- Carries a robot's last wrist drive sideways, from a mitre gear to a spur wheel. It passes from one oil room into another.
- Distances are from the point where the mitre gears' axes meet.
- Mitre gear: bore 12 mm, from 15 to 30 mm.
- Ball bearings: 12 × 32 × 10 mm, at 30 to 40 and 70 to 80 mm. The shaft must be located between them.
- Lip seal: from 62 to 69 mm, in a 28 mm seat; sizes for 15 to 18 mm shafts fit.
- Spur wheel: bore 12 mm, from 80 to 101 mm. It goes on last, in the finished wrist, and must come off again.
- A cover leaves room up to 120 mm.
- Torque is 18 N m at peak, and speed up to 5,660 rpm.
- Each robot has two; make 1,000 a year.

The seal and the two bearings settle the form. A 17 mm collar fills the space from 40 to 70 mm. Its shoulders locate both bearings, and the seal runs on it. The collar is induction-hardened and ground there, since the lip sees 5 m/s at top speed.

The rest is 12 mm across, turned from tempered 42CrMo4 bar. Each gear has a keyway 4 mm wide, 12 mm long and 2.5 mm deep. Taking only the 9.5 mm core left there, 18 N m gives 107 MPa.

The wheel must come off, so it slides on and a nut clamps it against the outer bearing. The 12 mm part ends at 100 mm, 1 mm inside the wheel, so the nut presses on the wheel and not on the shaft. An 8.4 mm relief follows, then an M10 × 1 thread up to 111 mm, inside the cover's limit.

The part in CadQuery (millimetres):

```python
"""Cross shaft."""

import cadquery as cq

LEAD = 0.5  # lead-in chamfers
GEAR_FLOOR = -80
WIDTH, HEIGHT, LENGTH, SUNK = 4, 4, 12, 2.5  # DIN 6885 A

FRONT = 15  # from the apex
CROSS_NUT = 21 - GEAR_FLOOR
CROSS_COLLAR = 17, 70  # hardened and ground for its seal
CROSS_KEYS = FRONT + 8, CROSS_NUT - 9

SEAT = 12 / 2
COLLAR = CROSS_COLLAR[0] / 2
NECK = 8.4 / 2
THREAD = 10 / 2

# (radius, z) along the turned steps
profile = [
    (0, FRONT),
    (SEAT - LEAD, FRONT),
    (SEAT, FRONT + LEAD),
    (SEAT, 40),
    (COLLAR - LEAD, 40),
    (COLLAR, 40 + LEAD),
    (COLLAR, CROSS_COLLAR[1] - LEAD),
    (COLLAR - LEAD, CROSS_COLLAR[1]),
    (SEAT, CROSS_COLLAR[1]),
    (SEAT, CROSS_NUT - 1 - LEAD),
    (SEAT - LEAD, CROSS_NUT - 1),
    (NECK, CROSS_NUT - 1),
    (NECK, CROSS_NUT + 1),
    (THREAD - LEAD, CROSS_NUT + 1),
    (THREAD, CROSS_NUT + 1 + LEAD),
    (THREAD, CROSS_NUT + 10 - LEAD),
    (THREAD - LEAD, CROSS_NUT + 10),
    (0, CROSS_NUT + 10),
]
shaft = cq.Workplane("XZ").polyline(profile).close().revolve(360, (0, 0), (0, 1))

# closed keyways on the +x side
keys = (
    cq.Workplane("YZ", origin=(SEAT - SUNK, 0, 0))
    .pushPoints([(0, z) for z in CROSS_KEYS])
    .slot2D(LENGTH, WIDTH, 90)
    .extrude(HEIGHT)
)

result = shaft.cut(keys)
```
